An engine's silencer runs hot under the canvas back and wooden seat of a children's ride, and we need something between them. Two level crossbars, 25 mm square and 180 mm long, wait for it 300 mm apart; the datum is midway between them, at their underside. The silencer's top is 261 mm below. It reaches from 21 to 115 mm left of the middle and from 43 mm ahead to 77 mm behind, and swings back another 50 mm when the drive is released. A body hoop crosses 50 mm behind the datum. Its inside is an arc of 331 mm radius on each side, centred 44 mm out and 281 mm down. The piece carries only itself, with engine vibration. Twenty a year.

I want a wide, light screen that throws heat back, so I use bare 1 mm aluminium, laser-cut and folded twice. It is 500 mm long and 480 mm wide, and reaches well past the silencer on every side, also when the engine has swung back.

A flat sheet of that width would not fit: 240 mm out, the hoop's inside is about 15 mm below the crossbars. So only the middle 220 mm is flat, and each side slopes down to 90 mm below the bars. The slopes clear the hoop, screen the canvas where it curves down the flanks, and stiffen the thin sheet along its length. Four 5.5 mm holes, 150 mm apart across and 300 mm along, take screws into the bars. The shield weighs about 0.7 kg. How warm the canvas gets is still to be measured.

CAD program (FreeCAD, mm):

```python
"""Heat shield."""

import math

import FreeCAD as App
import Part
from FreeCAD import Vector

CLEAR = {4: 4.5, 5: 5.5, 6: 6.6, 8: 9, 10: 11, 12: 13.5}  # ISO 273 clearance holes
SIDES = (1, -1)  # left, right
SHIELD_L = 500
SHIELD_BARS = 300
SHIELD_SCREW_X = 75
SHIELD_T = 1
SHIELD = [(-240, -90), (-110, -SHIELD_T / 2), (110, -SHIELD_T / 2), (240, -90)]
Z = Vector(0, 0, 1)


def folded(corners, thickness, width):
    """A sheet folded down at both sides along a symmetric middle line in XZ, as wide to both sides. The inside radius is its thickness."""
    (fold_x, fold_z), (end_x, end_z) = corners[2:]
    angle = math.atan2(fold_z - end_z, end_x - fold_x)

    def half(offset):
        """The fold and the end of the right half, offset upwards from the middle line."""
        return [
            (fold_x + offset * math.tan(angle / 2), fold_z + offset),
            (end_x + offset * math.sin(angle), end_z + offset * math.cos(angle)),
        ]

    top, bottom = half(thickness / 2), half(-thickness / 2)
    right = top + bottom[::-1]
    outline = right + [(-x, z) for x, z in reversed(right)]
    points = [Vector(x, -width / 2, z) for x, z in outline]
    sheet = Part.Face(Part.makePolygon(points + points[:1])).extrude(Vector(0, width, 0))

    # outside and inside of the folds
    for (x, z), radius in ((top[0], 2 * thickness), (bottom[0], thickness)):
        folds = [
            e for e in sheet.Edges
            if abs(e.Length - width) < 1e-3
            and abs(abs(e.CenterOfMass.x) - x) < 1e-3
            and abs(e.CenterOfMass.z - z) < 1e-3
        ]
        sheet = sheet.makeFillet(radius, folds)
    return sheet


def drill(part, d, depth, way, *places):
    """Holes in the part, from each place along the way."""
    return part.cut([Part.makeCylinder(d / 2, depth, Vector(*place), way) for place in places])


shield = folded(SHIELD, SHIELD_T, SHIELD_L)
shield = drill(shield, CLEAR[5], SHIELD_T, -Z, *[(side * SHIELD_SCREW_X, end * SHIELD_BARS / 2, 0) for side in SIDES for end in SIDES])

result = shield
Part.show(result)
```
